A palletizing robot keeps its bags level through a chain of links, and this is the last one, from the rocker at the elbow to the wrist. Its two pivots are 1,320 mm apart. At each, a steel pin comes in from the same side: from the face on which it seats, a Ø25 register reaches 15 mm deep, then an M22 × 1.5 thread runs from 18 to 36.5 mm. The pins are tightened to 50 kN. Under the payload's weight the link pulls with at most 2.9 kN, which acts 29 mm in front of the seating faces. With the arm folded it passes the elbow motor, whose side is 96 mm from the elbow axis, while the link's centre line is 166 mm from it. Weight out here loads three of the four drives; 300 are needed a year by a maker without composites equipment.

The pull is small and the length great, so weight and cost decide. Carbon laminate is out of the maker's reach. At 300 a year a sand casting in A356 needs only a pattern.

The link is 74 mm high and 46 thick, and clears the motor by 33 mm. A channel 35 mm deep, open toward the pins, leaves a web and two flanges of about 11 mm. That is some 1,580 mm², so the pull gives 2 MPa. The pull runs some 60 mm beside the section's centre and bends it with about 170 N m, or 17 MPa.

The ends stay solid for the pins. Each has a Ø25 seat 17 mm deep, which takes the side load, and 22 mm of M22 thread. Its turns fill about seven eighths of the cylinder on which they would shear, so over 18.5 mm of engagement 50 kN shear it with 50,000 / (0.875 × π × 22 × 18.5) = 45 MPa. The core hole is 42 mm deep and leaves 4 mm of wall. The point of an ordinary drill, 6 mm long, would break through it. So the drill stops when its full diameter is 35 mm deep, with its tip at 41, and a flat-bottomed end mill takes the hole to 42. That costs one more tool, but no thicker end and no shorter thread.

Both ends are faced and bored in one set-up, which keeps the pins parallel.

The part in build123d (millimetres):

```python
"""Upper link, along -x from its pivot on the rocker. The pins come in from +y and seat on the faces at y = -124."""

import math
from collections import namedtuple
from types import SimpleNamespace as Sizes
from build123d import *

Holes = namedtuple("Holes", "plane points d depth kind through sink", defaults=("drill", False, None))  # kind: drill, tap or ream; sink: (d, depth), depth 0 is a countersink
Seat = namedtuple("Seat", "plane d depth lead", defaults=(1,))  # a round machined recess with its lead-in chamfer
Slot = namedtuple("Slot", "plane start end width depth lead", defaults=(0,))
Turned = namedtuple("Turned", "start outside inside", defaults=((),))  # steps along z as (diameter, up to z)
G_EIGHTH, G_THREE_EIGHTHS = 9.73, 16.66  # ISO 228 pipe threads
PITCH = {3: 0.5, 4: 0.7, 5: 0.8, 6: 1, 8: 1.25, 10: 1.5, 12: 1.75, 16: 2, 20: 2.5, 22: 1.5, 24: 3, G_EIGHTH: 0.907, G_THREE_EIGHTHS: 1.337}
CENTRE = [(0, 0)]


def near(y, at=(0, 0)):
    return Plane((at[0], y, at[1]), (1, 0, 0), (0, -1, 0))


def far(y, at=(0, 0)):
    return Plane((at[0], y, at[1]), (1, 0, 0), (0, 1, 0))


def behind(points):
    """The same points on a face that looks the other way."""
    return [(x, -y) for x, y in points]


FOREARM = 1320
DRAFT = 1.5
PLAY = 0.04
LINK_Y = -95
FORK_W = 100
FORK_GAP = 58
EAR_W = 224
EAR_GAP = 130
LINK_PIVOT = Sizes(name="Link", code=32005, bore=25, od=47, width=15, cup=11.5, collar=30, seal=7, clip=(49.5, 1.75), clips=[0], back=0.875, half=FORK_W / 2, cheek=FORK_GAP / 2, cap=85)
WRIST_PIVOT = Sizes(name="Wrist", code=32008, bore=40, od=68, width=19, cup=14.5, collar=50, seal=8, clip=(71, 2.5), clips=[-30.75, 30.75], back=32, half=EAR_W / 2, cheek=EAR_GAP / 2, cap=128)
CAP_GAP = 1.5
for pivot in (LINK_PIVOT, WRIST_PIVOT):  # pins and rings of the robot's pivots; nothing in this loop shapes the link
    pivot.face, pivot.root = pivot.back + pivot.width, -pivot.half - CAP_GAP
    pivot.pin = Turned(pivot.root - 5, [(pivot.cap, pivot.root), (pivot.collar - PLAY, -pivot.face), (pivot.bore, pivot.half - 7), (16, pivot.half - 2), (20, pivot.half + 33)])
    pivot.sleeve = Turned(pivot.face, [(pivot.collar - PLAY, pivot.cheek - 2.5), (pivot.od - 1, pivot.cheek)], [(pivot.bore + 0.1, pivot.cheek)])
    pivot.spacer = Turned(-pivot.back, [(pivot.collar + 2, pivot.back)], [(pivot.bore + 0.3, pivot.back)])
UPPER_LINK_Y, UPPER_LINK_R, STUB_DEEP, STUB_THREAD = (-170, LINK_Y - LINK_PIVOT.cheek), 37, 17, 22
FOREARM_TIP = (-FOREARM, 0)


def belt(circles, less=0):
    """The face inside an outline that wraps the circles, drawn in by less."""
    circles = [(Vector(x, y), r - less) for x, y, r in circles]
    runs = []
    for (a, ra), (b, rb) in zip(circles, circles[1:] + circles[:1]):
        way = (b - a).normalized().rotate(Axis.Z, math.degrees(math.asin((ra - rb) / (b - a).length)))
        out = Vector(way.Y, -way.X)
        runs.append((a + out * ra, b + out * rb, way))
    edges = []
    for (start, end, way), (following, _, _) in zip(runs, runs[1:] + runs[:1]):
        edges.append(Edge.make_line(start, end))
        if (following - end).length > 1e-6:
            edges.append(Edge.make_tangent_arc(end, way, following))
    return Face(Wire(edges))


def drafted(face, ys, parting, rounds=(0, 0)):
    """A side outline between two depths y, drafted both ways from the parting, with rounded edges."""
    with BuildPart() as slab:
        for y, radius in zip(ys, rounds):
            if y != parting:
                with BuildPart(mode=Mode.PRIVATE) as half:
                    extrude(face, abs(y - parting), dir=(0, 0, 1))
                    draft(half.faces().sort_by(Axis.Z)[1:-1], Plane.XY, DRAFT)
                    if radius:
                        fillet(half.faces().sort_by(Axis.Z)[-1].edges(), radius)
                add(near(parting) * (half.part if y < parting else half.part.mirror(Plane.XY)))
    return slab.part


def polygon(plane, points):
    return plane * Face(Wire.make_polygon(points))


def drill_size(holes):
    return {"drill": holes.d, "ream": holes.d - 0.3, "tap": round(holes.d - PITCH.get(holes.d, 0), 1)}[holes.kind]


def drill_depth(holes):
    return holes.depth + (2 * PITCH[holes.d] if holes.kind == "tap" and not holes.through else 0)


def slot_face(ends, width):
    return belt([(*end, width / 2) for end in ends])


def slot(cut, mode=Mode.ADD):
    extrude(cut.plane * slot_face([cut.start, cut.end], cut.width), cut.depth, dir=-cut.plane.z_dir, mode=mode)


def machine(*features):
    """Cuts holes, seats and slots into the piece being built."""
    for cut in features:
        if isinstance(cut, Slot):
            slot(cut, Mode.SUBTRACT)
            if cut.lead:
                extrude(cut.plane.reverse() * slot_face(behind([cut.start, cut.end]), cut.width + 2 * cut.lead), cut.lead, taper=45, mode=Mode.SUBTRACT)
            continue
        r, points = cut.d / 2, getattr(cut, "points", CENTRE)
        mouth, foot = [(r, 0)], [(r, -cut.depth)]
        if isinstance(cut, Seat):
            mouth = [(r + cut.lead, 0), (r, -cut.lead)] if cut.lead else mouth
        else:
            if cut.sink:
                wide, deep = cut.sink[0] / 2, cut.sink[1]
                mouth = [(wide, 0), (wide, -deep), (r, -deep)] if deep else [(wide, 0), (r, r - wide)]
            if drill_depth(cut) > cut.depth:
                foot += [(drill_size(cut) / 2, -cut.depth), (drill_size(cut) / 2, -drill_depth(cut))]
        tool = Solid.revolve(polygon(Plane.XZ, [(0, 0), *mouth, *foot, (0, foot[-1][1])]), 360, Axis.Z)
        with Locations(cut.plane), Locations(*points):
            add(tool, mode=Mode.SUBTRACT)


def upper_link_casting():
    with BuildPart() as link:
        add(drafted(belt([(0, 0, UPPER_LINK_R), (*FOREARM_TIP, UPPER_LINK_R)]), UPPER_LINK_Y, UPPER_LINK_Y[1], (8, 0)))
        add(drafted(belt([(-60, 0, 26), (60 - FOREARM, 0, 26)]), (UPPER_LINK_Y[0] + 11, UPPER_LINK_Y[1]), UPPER_LINK_Y[1], (6, 0)), mode=Mode.SUBTRACT)  # channel
    return link.part


STUB_SEATS = [Seat(far(UPPER_LINK_Y[1], at), LINK_PIVOT.bore + PLAY, STUB_DEEP, 0.5) for at in ((0, 0), FOREARM_TIP)]
STUB_TAPS = Holes(far(UPPER_LINK_Y[1] - STUB_DEEP), [(0, 0), FOREARM_TIP], 22, STUB_THREAD, "tap")  # core holes end-milled flat at 42 from the face: a drill's point would break through

with BuildPart() as link:
    add(upper_link_casting())
    machine(*STUB_SEATS, STUB_TAPS)

result = link.part
```
